A drone's camera ball tilts between two sheet-metal arms, and this housing holds the bearing and the motor's stator on one of them. Taking the arm's outer face as datum, the arm is 2.5 mm thick with a 30 mm bore, slotted open below, and four M2.5 threads on a 51 mm circle, two level with the axis and two above it. The 17 x 26 x 5 mm bearing lies from 3 mm inside to 2 mm outside, with an inner ring 19.9 mm across; the stator, 40 mm in diameter, lies from 7.6 to 15.6 mm outside, with coils 37 mm across that overhang it by 3.6 mm. The rotor runs 0.4 mm clear of it, torque is 0.1 N m, and a landing puts under 10 N on the bearing. The motor's lead leaves sideways, and a cover leaves 60 mm of diameter at 16 mm out, except for its two 6.8 mm posts, which stand on the housing over the two level threads and share their screws. One per aircraft, 150 a year.

With only 0.4 mm between rotor and stator, the bearing seat, the stator seat and the spigot in the arm must share one axis. That makes it a turned part, in 6061 aluminium, worked from both ends.

A 29.96 mm spigot centres it in the arm. The bearing is pressed into a 25.98 mm seat against a 1 mm lip. The lip's bore is 24 mm, so it touches only the outer ring.

A 58 mm flange, 3 mm thick, spreads the load round the slotted bore and has four 2.7 mm holes for the arm's threads. Outside it stands a 44 mm cup, 16 mm deep from the arm. The cover's posts leave 44.2 mm between them, so the cup passes with only 0.1 mm to spare on each side and can't grow. Its 40.05 mm seat leaves a thin glue line round the stator, and behind it the bore narrows to 38 mm, which gives the stator a shoulder and the coils room. A 3.5 mm cross hole beside the coils lets the lead out.

The model, in build123d:

```python
"""Tilt housing. z runs outward along the tilt axis from the middle of the ball, so the arm's outer face lies at z = 38; y is up."""

import math
from build123d import *

BEARING = (17, 26, 5)
STATOR_D = 40
HOUSING_D = 44
SPACER_LONG = 3.6
YOKE_T = 2.5
YOKE_ARM_Y = 35.5
YOKE_EYE = 29
TILT_PILOT = 30
TILT_BOLTS = 51
TILT_ANGLES = (0, 60, 120, 180)
PILOT_PLAY = 0.04
CUT = Mode.SUBTRACT
ON = (Align.CENTER, Align.CENTER, Align.MIN)
X, Y, Z = Vector(1, 0, 0), Vector(0, 1, 0), Vector(0, 0, 1)


def aim(at, way):
    """A place at a point, with its z along a direction."""
    way = Vector(way)
    return Plane(at, x_dir=Y if abs(way.normalized().X) > 0.9 else X - way.normalized() * way.normalized().X, z_dir=way).location


def peg(at, way, d, length, mode=Mode.ADD):
    with Locations(aim(at, way)):
        Cylinder(d / 2, length, align=ON, mode=mode)


def circle_of(d, angles):
    return [(d / 2 * math.cos(math.radians(a)), d / 2 * math.sin(math.radians(a))) for a in angles]


def turned(profile):
    """A round piece from its half section (r, z)."""
    with BuildPart() as piece:
        with BuildSketch(Plane.XZ):
            with BuildLine():
                Polyline(profile, close=True)
            make_face()
        revolve(axis=Axis.Z)
    return piece.part


B_OUT = (BEARING[1] - 0.016) / 2
B_WIDE = BEARING[2]
TILT_BEARING_Y = YOKE_ARM_Y - 0.5
TILT_ROTOR_Y = TILT_BEARING_Y + B_WIDE + SPACER_LONG
TILT_FLANGE_Y = (YOKE_ARM_Y + YOKE_T, YOKE_ARM_Y + YOKE_T + 3)
STATOR_SEAT = STATOR_D / 2 + 0.025
LEAD_ANGLE, LEAD_HOLE, LEAD_Y = 35, 3.5, TILT_FLANGE_Y[1] + 2.4  # where the tilt motor's lead leaves its housing


def tilt_housing_profile(motor):
    """Half section (r, z). With motor it is this housing, its bearing pressed against a lip; without, the one on the other arm, where the bearing floats in a plain bore."""
    (inner, outer), lip, pilot = TILT_FLANGE_Y, TILT_BEARING_Y + B_WIDE, (TILT_PILOT - PILOT_PLAY) / 2
    seat = B_OUT if motor else BEARING[1] / 2 + 0.01
    cup = [(HOUSING_D / 2, outer), (HOUSING_D / 2, 54), (STATOR_SEAT + 0.5, 54), (STATOR_SEAT, 53.5), (STATOR_SEAT, TILT_ROTOR_Y + 2), (19, TILT_ROTOR_Y + 2), (19, outer), (B_OUT - 1, outer), (B_OUT - 1, lip), (B_OUT, lip)]
    return [(seat + 0.4, TILT_BEARING_Y), (pilot - 0.4, TILT_BEARING_Y), (pilot, TILT_BEARING_Y + 0.4), (pilot, inner), (YOKE_EYE, inner), (YOKE_EYE, outer), *(cup if motor else [(seat, outer)]), (seat, TILT_BEARING_Y + 0.4)]


TILT_HOLES = circle_of(TILT_BOLTS, TILT_ANGLES)
LEAD_WAY = Vector(*circle_of(2, [LEAD_ANGLE])[0])
profile = tilt_housing_profile(True)
holes = TILT_HOLES
d = 2.7
cross = [(LEAD_WAY * 17 + Z * LEAD_Y, LEAD_WAY, LEAD_HOLE)]

body = turned(profile)
with BuildPart() as piece:
    add(body)
    for x, y in holes:
        peg((x, y, 0), Z, d, max(z for r, z in profile if r > math.hypot(x, y)), CUT)
    for start, way, size in cross:
        peg(start, way, size, 8, CUT)

result = piece.part
```
